- Front half of a toy robot's left shoulder. It joins the arm to the body and swings 15° each way.
- Datum: the shoulder axis, with x outwards from the robot's middle and heights from the axis. The seam with the rear half passes through the axis.
- Turns on a fixed steel shaft of 5 mm that ends at x 42.
- A body rib from x 27.0 to 28.6, with a 9.25 mm hole round the axis, limits sideways movement.
- The swing lever lies at x 22.1 to 24.9, with a bore of 9.2. It grips through an O-ring 7.5 × 1, which slips at 100 N·mm. Another rib starts inwards of x 21.8.
- The arm's tongue, 2.6 mm thick against the seam, spans x 42.5 to 62 and heights −7.9 to +5.5. It may be pierced.
- One tapping screw 2.3 × 8 comes through the rear half at x 48 and height −2.5. Its head bears 1.8 mm behind the seam.
- Load: 67 N outwards at the hand, 45.5 mm below the axis, for ten seconds.
- Yearly need: 100,000.

The O-ring wants an unbroken round seat, so this half carries the whole stub. It is 9 mm across, with a groove that squeezes the ring by 28%. A slide in the mould cores its 5.2 mm bore. Together with a bulkhead at x 39.6 to 41.2, the stub gives seats that span some 19 mm of the shaft. A 13 mm flange and the drum's end face straddle the body's rib.

The pull at the hand is the hard case. A boss of 4.6 mm for the screw and a peg of 4 mm pass through the tongue, 8.6 mm apart. Acting about the boss, the pull gives 67 × 43 = 2,900 N·mm, or 335 N on that pair. A ledge 0.15 mm under the tongue, with a strut at x 44, widens the base to 12.6 mm and brings it to 230 N, shared with the rear half.

I mould it in ABS with 1.5 mm walls. I still expect local yielding at the roots of boss and peg, so the pull must be proved on first mouldings.

The part in CadQuery (millimetres):

```python
"""Shoulder front left. Heights (z) count from the floor here: the shoulder axis lies at y 0, z 125.5. The robot faces -y."""

import math
import cadquery as cq

SKIN_DRAFT, DRAFT, CORE_DRAFT = 1.5, 1, 0.8  # degrees
SHUT_OFF = 3  # degrees, where a core passes through an opening and shuts on the cavity
LIP = 1
LAP_PLAY = 0.1
PAST, FAR = 1.3, 40  # how far rooms run past a seam, and cutters past a skin
SECTIONS = 20  # sections in a loft
FIT = 0.1  # play a side between mouldings
PILOT, BOSS = 1.84, 4.6
HEAD_Z = 173
SHOULDER_Z = 125.5
HOOD = ((29, 116.2, 134.8, 9.3, 2.1), (38, 113, 139, 10.9, 2.1), (46, 110, 140.6, 12.1, 2.2), (54, 108.5, 140.9, 12.7, 2.3), (63, 109, 140, 12.5, 2.3))
CAP = ((25, 121.5), (40, 121.3), (46, 119.8), (51.5, 116.8), (57.7, 127), (59.3, 136), (58, 146), (25, 146))
CAP_BEAD = ((29.6, 118), (51, 113), (64, 128), (64, 148), (56.6, 148), (57.7, 136), (56.2, 127.5), (51, 118.8), (46.4, 121.3), (40, 122.8), (29.6, 123))
CAP_ROOM = ((25, 123.1), (53.3, 122.8), (55.9, 127.2), (56.6, 130.2), (61, 130.7), (61, 146), (25, 146))
CAP_DOTS, CAP_DOT_D, CAP_RELIEF = ((40.4, 125.7), (45.3, 124.8), (50.2, 122.9)), 2.8, 0.4
BALL_AT, BALL_R, BALL_DEEP = (48, 123), 12.2, 10.7
DRUM_X, DRUM_D, CAP_WALL = (28.8, 44), 17.4, 1.5
SHAFT_D = 5
JOURNAL_D = 9
JOURNAL_X = 22
JOURNAL_FLANGE_D = 13
JOURNAL_FLANGE_X = (25.1, 26.8)
JOURNAL_BORE, BULKHEAD_X = SHAFT_D + 2 * FIT, (39.6, 41.2)  # the arm's seats on the shaft
TONGUE, TONGUE_T, TONGUE_PEG, PEG_D = ((42.5, 117.6), (62, 117.6), (60.5, 127.6), (52, 131), (42.5, 128.4)), 2.6, (56.6, 123), 4  # the peg grows out of the ball's wall
LEDGE_T, LEDGE_GAP, LEDGE_END, LEDGE_STRUT_X = 1.2, 0.15, 57.6, 44  # the ribs that bear the tongue when the hand is pulled outward
SEAM_PILOT = 7.5
ARM_LEVER_X = (22.1, 24.9)
CLUTCH_CORD = 1
CLUTCH_SQUEEZE = 0.28
CLUTCH_GROOVE = 1.4
CLUTCH_X = sum(ARM_LEVER_X) / 2
STUB_END = JOURNAL_FLANGE_X[0] - 0.1


def blend(a, b, t):
    return tuple(u + (v - u) * t for u, v in zip(a, b))


def evenly(points, count, gap=math.dist):
    """So many points at even steps along a run of points."""
    run = [0]
    for a, b in zip(points, points[1:]):
        run.append(run[-1] + gap(a, b))
    spots = [points[0]]
    for k in range(1, count - 1):
        s = run[-1] * k / (count - 1)
        i = sum(r <= s for r in run) - 1
        spots.append(blend(points[i], points[i + 1], (s - run[i]) / (run[i + 1] - run[i])))
    return [*spots, points[-1]]


def faired(rows):
    """Close rows on the fair curves that a table's rows span."""
    for _ in range(6):
        rows = (rows[0], *(blend(a, b, t) for a, b in zip(rows, rows[1:]) for t in (0.25, 0.75)), rows[-1])
    return rows


def sections(rows, inset):
    """A body's sections (station, from, to, depth, fullness), all set in by inset."""
    fine = faired(rows)
    chosen = evenly(fine, SECTIONS, lambda a, b: math.hypot(b[0] - a[0], max(abs(v - u) for u, v in zip(a[1:4], b[1:4]))))
    if not inset:
        return chosen
    first, last, pick = rows[0][0], rows[-1][0], min if inset > 0 else max
    moved = []
    for row in chosen:
        station = row[0] + 1.05 * max(inset, 0.9 * inset) * (first + last - 2 * row[0]) / (last - first)
        near = [(r, math.copysign(math.sqrt(inset**2 - (r[0] - station) ** 2), inset)) for r in fine if abs(r[0] - station) < abs(inset)]
        moved.append((station, -pick(-r[1] - w for r, w in near), pick(r[2] - w for r, w in near), pick(r[3] - w for r, w in near), row[4]))
    return moved


def arch(start, end, depth, fullness, past, lean):
    """Points round half a section. Fullness 2 is an ellipse and 4 nearly square; both flanks lean in by that slope."""
    middle, width = (start + end) / 2, (end - start) / 2
    turns = [(math.cos(k * math.pi / 300), math.sin(k * math.pi / 300) if k % 300 else 0) for k in range(301)]
    rise = [(c, depth * s ** (2 / fullness)) for c, s in turns]
    fine = [(middle + (width - lean * h) * math.copysign(abs(c) ** (2 / fullness), c), h) for c, h in rise]
    return evenly([(end + lean * past, -past), *fine, (start - lean * past, -past)] if past else fine, 15)


def hood(inset=0, past=0):
    """The front half of the sculpted hood, set in by inset and run on past the seam. Its flanks and ends lean in by the drafts."""
    middle, reach = (HOOD[0][0] + HOOD[-1][0]) / 2, (HOOD[-1][0] - HOOD[0][0]) / 2
    lean, end_lean = math.tan(math.radians(SKIN_DRAFT)), math.tan(math.radians(DRAFT))
    wires = []
    for station, *shape in sections(HOOD, inset):
        tilt = end_lean * (middle - station) / reach
        points = [cq.Vector(station + tilt * h, -h, z) for z, h in arch(*shape, past, lean)]
        step = (points[1] - points[0]).Length
        ends = [cq.Vector(tilt * up, -up, -lean) * step for up in (1, -1)]
        curve = cq.Edge.makeSpline(points, tangents=ends, parameters=list(range(15)), scale=False)
        wires.append(cq.Wire.assembleEdges([curve, cq.Edge.makeLine(points[-1], points[0])]))
    return cq.Workplane(obj=cq.Solid.makeLoft(wires))


def oblong(a0, a1, b0, b1):
    return (a0, b0), (a1, b0), (a1, b1), (a0, b1)


def grown(points, by):
    """An outline's corners, with each of its sides moved out by so much."""
    corners = [cq.Vector(*p) for p in points]
    sides = list(zip(corners, corners[1:] + corners[:1]))
    turn = math.copysign(1, sum(a.cross(b).z for a, b in sides))
    normals = [(b - a).normalized().cross(cq.Vector(0, 0, turn)) for a, b in sides]
    return [p + (m + n) * (by / (1 + m.dot(n))) for p, m, n in zip(corners, normals[-1:] + normals, normals)]


def prism(points, start, end, radius=0, grow=0, draft=DRAFT):
    """An outline drawn from one height before the seam to another, narrowing by the draft on its way."""
    less = abs(end - start) * math.tan(math.radians(draft))
    ends = []
    for h, by in ((start, grow), (end, grow - less)):
        wire = cq.Wire.makePolygon(grown(points, by), close=True)
        if radius:
            face = cq.Face.makeFromWires(wire)
            wire = face.fillet2D(radius, face.Vertices()).outerWire()
        ends.append(wire.moved(cq.Plane.XZ((0, -h, 0)).location))
    return cq.Workplane(obj=cq.Solid.makeLoft(ends, True))


def post(at, start, end, diameter, draft=CORE_DRAFT):
    """A round post or core pin of that diameter at its start, narrowing by the draft on its way."""
    base = cq.Plane(origin=(at[0], -start, at[1]), xDir=(0, 0, 1), normal=(0, -1, 0))
    length = end - start
    cone = cq.Solid.makeCone(diameter / 2, diameter / 2 - length * math.tan(math.radians(draft)), length)
    return cq.Workplane(obj=cone.moved(base.location))


def on_shoulder_axis(section, angle=180):
    """A body turned about the shoulder axis from its section (x, radius); half a turn gives its front."""
    return cq.Workplane("XZ", origin=(0, 0, SHOULDER_Z)).polyline(section).close().revolve(angle, (0, 0, 0), (1, 0, 0))


def beyond(body, past=0):
    """The part of a body in front of the seam, and so far past it."""
    return body.intersect(cq.Workplane("XZ", origin=(0, past, 0)).rect(10 * FAR, 10 * FAR).extrude(FAR))


def rounded(rim):
    """A chamber with those edges of its rim rounded that lie clear of the seam."""
    return rim.edges().filter(lambda edge: -edge.positionAt(0.5).y > LIP + 2 * LAP_PLAY).fillet(CAP_WALL / 2)


def shoulder_ball(inset=0, past=0):
    ball = (
        cq.Workplane("XY")
        .ellipseArc(BALL_R - inset, BALL_DEEP - inset, -90, 90, startAtCurrent=False)
        .close()
        .revolve(360, (0, 0, 0), (0, 1, 0))
        .rotate((0, 0, 0), (0, 1, 0), 150)
        .translate((BALL_AT[0], 0, BALL_AT[1]))
    )
    return beyond(ball, past)


def shoulder_skin():
    r, flange, (a, b), (start, end) = JOURNAL_D / 2, JOURNAL_FLANGE_D / 2, JOURNAL_FLANGE_X, DRUM_X
    journal = ((a, 0), (a + 0.3, flange), (b - 0.1, flange), (b, r), (start, r), (start + 0.6, DRUM_D / 2), (end, DRUM_D / 2), (end, 0))
    root, near, far = JOURNAL_D / 2 + FIT - CLUTCH_CORD + CLUTCH_SQUEEZE, CLUTCH_X - CLUTCH_GROOVE / 2, CLUTCH_X + CLUTCH_GROOVE / 2
    groove = (near, r), (near + 0.05, root), (far - 0.05, root), (far, r)
    stub = ((JOURNAL_X, 0), (JOURNAL_X + 0.2, r - 0.3), (JOURNAL_X + 0.5, r), *groove, (STUB_END, r), (STUB_END, 0))
    skin, raised = hood(), hood(-CAP_RELIEF)
    for tool in (prism(CAP_BEAD, -2, FAR), *(post(at, 0, FAR, CAP_DOT_D + 0.4, DRAFT) for at in CAP_DOTS)):
        skin = skin.union(raised.intersect(tool))
    return (
        skin.intersect(prism(CAP, -2, FAR, 1.5))
        .union(shoulder_ball())
        .union(on_shoulder_axis(journal))
        # the stub for the arm lever is whole
        .union(on_shoulder_axis(oblong(a - 0.5, a + 0.5, 0, r - 0.2)))
        .union(on_shoulder_axis(stub, 360))
    )


def shoulder_chambers():
    """The hollows of cap, ball and drum on both sides of the bulkhead, with their corners rounded."""
    drum, wall, corner = DRUM_D / 2 - CAP_WALL, DRUM_X[0] + CAP_WALL + 0.5, CAP_WALL / 2
    hollow = ((wall - 0.3, 0), (wall + 0.6, drum), (BULKHEAD_X[0] - 0.3, drum), (BULKHEAD_X[0] - 0.1, 0))
    section = cq.Sketch().polygon([*hollow, hollow[0]]).vertices(">Y").fillet(corner)
    hollow = cq.Workplane("XZ", origin=(0, 0, SHOULDER_Z)).placeSketch(section).revolve(360, (0, 0, 0), (1, 0, 0))
    bulkhead = prism(oblong(*BULKHEAD_X, BALL_AT[1] - BALL_R, HEAD_Z), -2, FAR, draft=-CORE_DRAFT)
    cap = hood(CAP_WALL, PAST).intersect(prism(CAP_ROOM, -2, FAR / 2, 1.2, FIT, SHUT_OFF)).cut(bulkhead)
    inner, outer = cap.solids("<X"), cap.solids(">X")
    ball = shoulder_ball(CAP_WALL, PAST - 0.2).cut(bulkhead).solids(">X")
    lining = outer.faces("%BSPLINE").sort(lambda face: face.Area()).last()  # the room's sculpted face
    return beyond(hollow, PAST - 0.4), rounded(inner), rounded(lining), rounded(ball.faces("<X"))


def tongue_ledge():
    """A rib across the ball under the arm's tongue, and its strut to the ball's floor."""
    top, half = TONGUE[0][1] - LEDGE_GAP, LEDGE_T / 2
    rib = oblong(sum(BULKHEAD_X) / 2, LEDGE_END, top - LEDGE_T, top)
    strut = oblong(LEDGE_STRUT_X - half, LEDGE_STRUT_X + half, BALL_AT[1] - BALL_R, top - half)
    return prism(rib, FIT, BALL_DEEP, draft=-CORE_DRAFT).union(prism(strut, FIT, BALL_DEEP, draft=-CORE_DRAFT))


def shoulder_room():
    r, (drum, inner, outer, ball) = JOURNAL_BORE / 2, shoulder_chambers()
    seat = on_shoulder_axis(((STUB_END - 0.1, 0), (STUB_END, r), (BULKHEAD_X[1] + 0.6, r), (BULKHEAD_X[1] + 0.7, 0)))
    rib = (
        post(BALL_AT, -2, FAR, 2 * BALL_R - 0.3, -CORE_DRAFT)
        .cut(post(BALL_AT, -3, FAR + 1, 2 * (BALL_R - CAP_WALL) + 0.3))
        .intersect(prism(oblong(BALL_AT[0], 2 * FAR, BALL_AT[1] + 3, HEAD_Z), -4, FAR + 2, draft=-CORE_DRAFT))
    )
    return (
        outer.cut(rib)
        .union(ball)
        .union(inner)
        .union(drum)
        .union(prism(TONGUE, -0.7, TONGUE_T + 0.05, 1, 0.3, SHUT_OFF))
        .union(seat)
        .cut(post(TONGUE_PEG, 0.1, FAR, PEG_D, -CORE_DRAFT))
        .cut(post(BALL_AT, 0, FAR, BOSS, -CORE_DRAFT))
        .cut(tongue_ledge())
        .union(post(BALL_AT, -0.2, SEAM_PILOT, PILOT, 0.6))
    )


def stub_bore():
    """The way of the shaft through the stub, with its lead-in."""
    r = JOURNAL_BORE / 2
    return on_shoulder_axis(((-FAR, 0), (-FAR, r + 0.4), (JOURNAL_X + 0.1, r + 0.4), (JOURNAL_X + 0.5, r), (STUB_END + 0.05, r), (STUB_END + 0.05, 0)), 360)


def make_shoulder_front_left():
    return shoulder_skin().cut(shoulder_room()).cut(stub_bore())


result = make_shoulder_front_left()
```
